- Joins the lower and upper body of a service robot. Origin: the robot's axis, x forward.
- Below: four posts with two M6 threads each, 30 apart, centred 138 out on the diagonals. Their inner faces are 130.5 out.
- Above: four spacers with M8 threads at x ±45, y ±70.
- The lower cover, 338 across at its top, hangs from four M4 screws, 138 out at 0, 90, 180 and 270 degrees.
- The upper cover, 320 across, takes 4.2 tapping screws from below, 146 out at 100, 170, 190 and 260 degrees.
- A lidar hangs underneath at x 85. Its 50 mm dome looks out above, and it has four M3 threads on a 54 square.
- Eight cables pass up near the middle, some with plugs on. Their hole gets a rubber edge guard, and a ring 110 across and 15 high, glued on round it, keeps drips out.
- Load: 560 N from above, and a side push of 80 N acting 645 higher.
- Disinfectant drips on it.

Load comes down 83 mm from the axis and leaves at the posts, so the plate bends between them. The side push adds 80 × 0.645 = 52 N m. From ahead or behind, where the spacers stand only 90 apart, that is about 287 N on each of two; from the side, 184 N. It tells most aslant, with √(287² + 184²) = 341 N on one spacer, to 140 N of weight. Over the 49 mm to the post, 481 N bends a strip 60 wide and 5 thick with about 94 MPa. S235 steel carries that with a wide margin.

The disc is 332 across: enough to support the upper cover's edge, and 3 mm inside the lower one's outline all round. The cable hole is 92 wide and set 10 mm back, which leaves a 23 mm web to the lidar's 52 mm hole.

Everything lies in one plane, so a laser cuts the outline and the large holes. The M4 holes for the lower cover are threaded in the plate, since no nut could be reached once the upper cover is on. A coating protects it from drips.

The model, in CadQuery:

```python
"""Neck plate."""

import math
import cadquery as cq

CLEAR = {3: 3.4, 4: 4.5, 5: 5.5, 6: 6.6, 8: 9}  # ISO 273, medium
NECK_PLATE_R, NECK_PLATE_T = 166, 5
DIAGONALS = (45, 135, 225, 315)
BAR_R = 138
BAR_SCREW_PITCH = 30
SPACERS = [(x, y) for x in (45, -45) for y in (70, -70)]
LIDAR_X = 85
LIDAR_D = 50
LIDAR_SCREW_PITCH = 54
NECK_WAY_X = -10
NECK_WAY_D = 92
CONE_SCREW_R, NECK_SCREW_R, NECK_SCREW_ANGLES = 138, 146, (100, 170, 190, 260)


def polar(r, angle):
    return r * math.cos(math.radians(angle)), r * math.sin(math.radians(angle))


def square(pitch, at=(0, 0)):
    return [(at[0] + x * pitch / 2, at[1] + y * pitch / 2) for x in (1, -1) for y in (1, -1)]


def bar_screw(angle, side):
    x, y = polar(BAR_R, angle)
    dx, dy = polar(side * BAR_SCREW_PITCH / 2, angle + 90)
    return x + dx, y + dy


BAR_SCREWS = [bar_screw(a, s) for a in DIAGONALS for s in (1, -1)]
CONE_SCREWS = [polar(CONE_SCREW_R, a) for a in (0, 90, 180, 270)]
NECK_SCREWS = [polar(NECK_SCREW_R, a) for a in NECK_SCREW_ANGLES]
LIDAR_SCREWS = square(LIDAR_SCREW_PITCH, (LIDAR_X, 0))

plate = cq.Workplane("XY").circle(NECK_PLATE_R).extrude(NECK_PLATE_T)
for d, spots in ((CLEAR[8], SPACERS), (CLEAR[6], BAR_SCREWS), (CLEAR[4], NECK_SCREWS), (CLEAR[3], LIDAR_SCREWS), (4, CONE_SCREWS),
                 (LIDAR_D + 2, [(LIDAR_X, 0)]), (NECK_WAY_D, [(NECK_WAY_X, 0)])):
    plate = plate.faces(">Z").workplane(origin=(0, 0, 0)).pushPoints(spots).hole(d)

result = plate
```
